The top plate of a nanopositioning stage carries sample holders of up to 500 g, centred, and moves 30 µm in each direction. Holders use M2.5 screws, entering up to 3.5 mm, on a 3 x 3 grid at 7.07 mm and a 25 mm square. Both are centred and turned 45°. No screw or chip may reach the mechanism below.

Heights are from the seat on the lifting block, which spans x -13.5 to -5 and y -19.5 to -8.8 from the centre. It has M2.5 threads at (-11, -17) and (-11, -11), and 2 mm dowels at x = -6.8, same y, standing 2.5 mm proud. The rest of that unit is level with the seat, save for a strain gauge 0.1 thick at x 6.5 to 10.5 and y -8 to 6, and mustn't be touched. The plate is earthed through the seat, as 120 V leads run below it.

The body's rim, 45 mm square outside and 42 inside, with the inner corners cut off by 8 mm at 45°, is at 1.3 and needs a gap of 0.4 to 0.7. Screw heads, 3.8 mm across, reach 1.4 at (±5.6, 19.1). Leads rise near (13, 8). Table bolts with 10 mm heads go in from above on a 50 mm square. Top face at most 7.5. Make 300 a year.

Light and stiff is the aim, so this is 6061-T6, milled and anodised black, about 21 g.

The plate is 45 mm square and 3.5 thick, 0.5 above the rim, with scalloped corners that clear the table bolts. A 3.5 mm thread plus 0.7 of drill run-out would break through it. A backing 1.5 thick therefore covers all 13 threads and leaves 0.8 mm closed under each, and it stiffens the plate.

The backing's edges run diagonally at the rear, which clears the neighbouring screw heads by 0.7 mm. A scoop of 5.5 mm radius makes room for the leads.

Only a boss, 0.3 mm below the backing, touches the lifting block. Its face is masked from anodising, so that bare metal earths the plate. Two slip-fit dowel holes of 2.02 mm locate it. Two M2.5 screws hold it, their heads 0.5 mm under the top face in counterbores 3 mm deep, so a holder lies flat over them.

The part in CadQuery (millimetres):

```python
"""Platform. z = 0 is the plate's underside, 1.8 above the seat."""

import cadquery as cq
from math import cos, radians

CLEAR = {2: 2.2, 2.5: 2.7, 6: 6.6}
CORE = {2: 1.6, 2.5: 2.05}
RUN_OUT = 0.7  # drilled beyond a blind thread
DOWEL_L = 5
DOWEL_SLIP = 2.02
EDGE = 0.15  # edge break
BODY = 45
NOTCH = 5.5
NOTCH_R = 3.5
PLATFORM_T = 3.5
LOAD_STEP, LOAD_SQUARE, LOAD_MOUTH = 5, 25, 2.9  # M2.5 threads, both patterns on the diagonals
LOAD_HOLES = [(LOAD_STEP * (i + j), LOAD_STEP * (i - j)) for i in (-1, 0, 1) for j in (-1, 0, 1)]
LOAD_HOLES += [(x * LOAD_SQUARE * cos(radians(45)), y * LOAD_SQUARE * cos(radians(45))) for x, y in ((1, 0), (0, 1), (-1, 0), (0, -1))]
OUTPUT_X, OUTPUT_Y, OUTPUT_PITCH = -11, -14, 6
OUTPUT_SCREWS = [(OUTPUT_X, OUTPUT_Y + side * OUTPUT_PITCH / 2) for side in (-1, 1)]
OUTPUT_BORE, OUTPUT_BORE_DEPTH = 4.8, 3
LOAD_DEPTH, BACKING_T, BACKING_REACH, BACKING_TIP, BACKING_CORNER = 3.5, 1.5, 20.3, 0.7, 13
SCOOP_AT, SCOOP_R = (13, 8), 5.5  # room for the strain gauge's leads
BOSS_H, BOSS_W = 0.3, 8.5
OUTPUT_DOWELS = [(-6.8, y) for _, y in OUTPUT_SCREWS]
Z_FRONT = -19.5
Z_CORNER_R = 1
EAR_X = -13.5
EAR_Y = -8.8


def notched_square(height):
    """Outline of body and platform."""
    notches = (
        cq.Workplane("XY")
        .rarray(BODY, BODY, 2, 2)
        .rect(2 * NOTCH, 2 * NOTCH)
        .extrude(height)
        .edges("|Z")
        .fillet(NOTCH_R)
    )
    return cq.Workplane("XY").rect(BODY, BODY).extrude(height).cut(notches)


def platform_backing():
    reach, tip, corner = BACKING_REACH, BACKING_TIP, BACKING_CORNER
    scoop = cq.Workplane("XY").moveTo(*SCOOP_AT).circle(SCOOP_R).extrude(-BACKING_T)
    return (
        cq.Workplane("XY")
        .polyline([(-reach, -corner), (-corner, -reach), (tip, -reach), (reach, -tip), (reach, tip), (tip, reach), (-tip, reach), (-reach, tip)])
        .close()
        .extrude(-BACKING_T)
        .cut(scoop)
    )


def platform_boss():
    return (
        cq.Workplane("XY", origin=(EAR_X, Z_FRONT, 0))
        .rect(BOSS_W, EAR_Y - Z_FRONT, centered=False)
        .extrude(-BACKING_T - BOSS_H)
        .edges("|Z")
        .fillet(Z_CORNER_R)
    )


dowel_holes = (
    cq.Workplane("XY", origin=(0, 0, -BACKING_T - BOSS_H))
    .pushPoints(OUTPUT_DOWELS)
    .circle(DOWEL_SLIP / 2)
    .extrude(DOWEL_L / 2 + RUN_OUT)
)

platform = (
    notched_square(PLATFORM_T)
    .faces(">Z")
    .edges()
    .chamfer(EDGE)
    .union(platform_backing())
    .union(platform_boss())
    .faces(">Z")
    .workplane(origin=(0, 0, PLATFORM_T))
    .pushPoints(LOAD_HOLES)
    .cskHole(2.5, LOAD_MOUTH, 90, depth=LOAD_DEPTH)
    .pushPoints(LOAD_HOLES)
    .hole(CORE[2.5], depth=LOAD_DEPTH + RUN_OUT)
    .pushPoints(OUTPUT_SCREWS)
    .cboreHole(CLEAR[2.5], OUTPUT_BORE, OUTPUT_BORE_DEPTH)
    .cut(dowel_holes)
)

result = platform
```
